- Lifts one corner of a small quadcopter, turning anticlockwise as seen from above.
- It must give 0.51 N at 7,800 rpm for no more than 5.2 mN m.
- Datum: the driver's shoulder, on the rotor axis.
- The driver above the shoulder is a 3.6 mm round post with flats 2.9 apart, 4.4 high. A 1.4 mm screw enters its top.
- The next rotor's axis is 130 away, and a fixed rail passes 63.6 from this axis.
- The aircraft's body reaches under the blades, to 49 from this axis, and rises there to about 1 below the shoulder.
- A motor housing ends 0.7 below the shoulder and reaches 17 from the axis. The rotor may drop by 0.3 when it stands still.
- It will hit walls, furniture and now and then fingers.
- Users replace it with a small screwdriver. Two of the four rotors turn clockwise; their propellers are its mirror image and fit the same driver.
- 200,000 a year.

Hitting furniture rules out a brittle blade. PP bends and recovers, is light, and moulds hub and blades in one piece.

I make it 118 mm across, which leaves 4.5 mm to the rail and 12 mm to an equal neighbour. At 0.51 N the air passes down at √(0.51 / (2 × 1.2 × 0.0109)) = 4.4 m/s. At 44 mm radius the blade moves at 36 m/s, so the air meets it at 7°. A pitch of about 13° there leaves some 6° of attack. The pitch falls from 18° at the root to 11° at the tip to keep that up over the outer half. Thrust still needs a test.

The chord narrows from about 16 to 10 mm and the thickness from 1.5 to 0.8 mm. The tip runs at 48 m/s, and spinning stresses the root by only about 1 MPa.

The 7.8 mm hub has a socket with matching flats for the torque. Its screw, sunk over a 1 mm floor, only holds it down.

Unmarked, nothing would tell it from its clockwise twin, and on the wrong rotor it would push its corner down and tip the aircraft over at take-off. So both blades bear a raised A on top, 3 mm high and 0.2 mm proud, 12 mm from the axis. Being alike, they stay in balance.

The A alone can't say which rotor it belongs on. I ask the twin's designer for a B of the same size in its place, since a mirrored A still reads A. I ask the motor housing's designer for the letter of its propeller on each housing, 3 mm high and printed flat on top, so that users match them even with all four off.

The part in CadQuery (millimetres):

```python
"""Anticlockwise propeller."""

import math
import cadquery as cq

SIDES = (1, -1)
WALL = 1.0
SMALL_CLEAR = 1.6
SMALL_SINK = 3.1
DRIVE_D = 3.6
DRIVE_FLATS = 2.9
DRIVE_HEIGHT = 4.4
PROP_R = 59.0
PROP_HUB_R = 3.9
PROP_HUB = 6.6
PROP_EDGE = 4.8
BLADE = [(0, 0, 2.6), (11.9, -10.7, 0.6), (PROP_R - 2, -3.0, 2), (PROP_R - 2, PROP_EDGE - 2, 2), (9, PROP_EDGE - 5, 5)]
BLADE_ROWS = [(1, 18.6, 18, 1.5), (16, 16.6, 17.5, 1.2), (31, 14.6, 15.5, 1.0), (46, 12.6, 13, 0.9), (61, 10.6, 11, 0.8)]
BLADE_TOP, BLADE_LAND, BLADE_CAMBER = 5.4, 0.6, 0.06
# The letter A, for anticlockwise: its outline, its eye and its height over the blade; the clockwise twin needs a B
MARK = [(10.7, -1.5), (11.3, -1.5), (11.5, -0.9), (12.5, -0.9), (12.7, -1.5), (13.3, -1.5), (12.3, 1.5), (11.7, 1.5)]
MARK_EYE, MARK_PROUD = [(11.67, -0.4), (12.33, -0.4), (12, 0.6)], 0.2


def belt(circles, z=0.0):
    """The outline of a belt laid round circles, at height z."""
    pairs = list(zip(circles, circles[1:] + circles[:1]))
    normals = [
        math.atan2(v - y, u - x) - math.acos((r - s) / math.hypot(u - x, v - y))
        for (x, y, r), (u, v, s) in pairs
    ]

    def spot(circle, angle):
        x, y, r = circle
        return (x + r * math.cos(angle), y + r * math.sin(angle))

    outline = cq.Workplane("XY", origin=(0, 0, z)).moveTo(*spot(circles[0], normals[-1]))
    for (a, b), before, after in zip(pairs, normals[-1:] + normals, normals):
        turn = (after - before) % math.tau
        outline = outline.threePointArc(spot(a, before + turn / 2), spot(a, after)).lineTo(*spot(b, after))
    return outline.close()


def turned(*steps):
    """Revolves steps (diameter, z) about the Z axis."""
    points = [(0, steps[0][1]), *((d / 2, z) for d, z in steps), (0, steps[-1][1])]
    return cq.Workplane("XZ").polyline(points).close().revolve(360, (0, 0, 0), (0, 1, 0))


def blade_line(radius, chord, pitch, lift=0.0, bulge=0.0):
    """Leading edge, middle and trailing edge of a blade's camber line."""
    front, fall = PROP_EDGE + 0.4, chord * math.tan(math.radians(pitch))
    return [
        cq.Vector(radius, front, BLADE_TOP + lift),
        cq.Vector(radius, front - chord / 2, BLADE_TOP - fall / 2 + BLADE_CAMBER * chord + lift + bulge),
        cq.Vector(radius, front - chord, BLADE_TOP - fall + lift),
    ]


def blade_section(radius, chord, pitch, thick):
    upper, lower = (
        blade_line(radius, chord, pitch, way * BLADE_LAND / 2, way * (thick - BLADE_LAND) / 2) for way in SIDES
    )
    return cq.Wire.assembleEdges([
        cq.Edge.makeSpline(upper),
        cq.Edge.makeLine(upper[-1], lower[-1]),
        cq.Edge.makeSpline(lower[::-1]),
        cq.Edge.makeLine(lower[0], upper[0]),
    ])


def make_anticlockwise_propeller():
    seat = DRIVE_HEIGHT + 0.1

    blade = cq.Workplane(obj=cq.Solid.makeLoft([blade_section(*row) for row in BLADE_ROWS]))
    blade = blade.intersect(belt(BLADE, -2).extrude(PROP_HUB + 4))

    # the letter, which follows the blade's top
    letter = cq.Workplane("XY").polyline(MARK).close().polyline(MARK_EYE).close().extrude(PROP_HUB)
    blade = blade.union(letter.intersect(blade.translate((0, 0, MARK_PROUD))))

    hub = turned((2 * PROP_HUB_R, 0), (2 * PROP_HUB_R - 0.15, PROP_HUB - 0.7), (2 * PROP_HUB_R - 1.3, PROP_HUB))

    # socket for the driver and its flats
    low = (DRIVE_FLATS + 0.1) / 2
    high = low - 0.01 * seat
    flats = cq.Workplane("YZ").polyline([(-low, 0), (low, 0), (high, seat), (-high, seat)]).close().extrude(3, both=True)
    socket = turned((DRIVE_D + 0.5, 0), (DRIVE_D + 0.1, 0.3), (DRIVE_D, seat)).intersect(flats)

    screw = turned(
        (SMALL_CLEAR, seat), (SMALL_CLEAR, seat + WALL), (SMALL_SINK + 0.3, seat + WALL), (SMALL_SINK + 0.9, PROP_HUB)
    )
    return (
        hub.union(blade)
        .union(blade.rotate((0, 0, 0), (0, 0, 1), 180))
        .cut(socket)
        .cut(screw)
    )


result = make_anticlockwise_propeller()
```
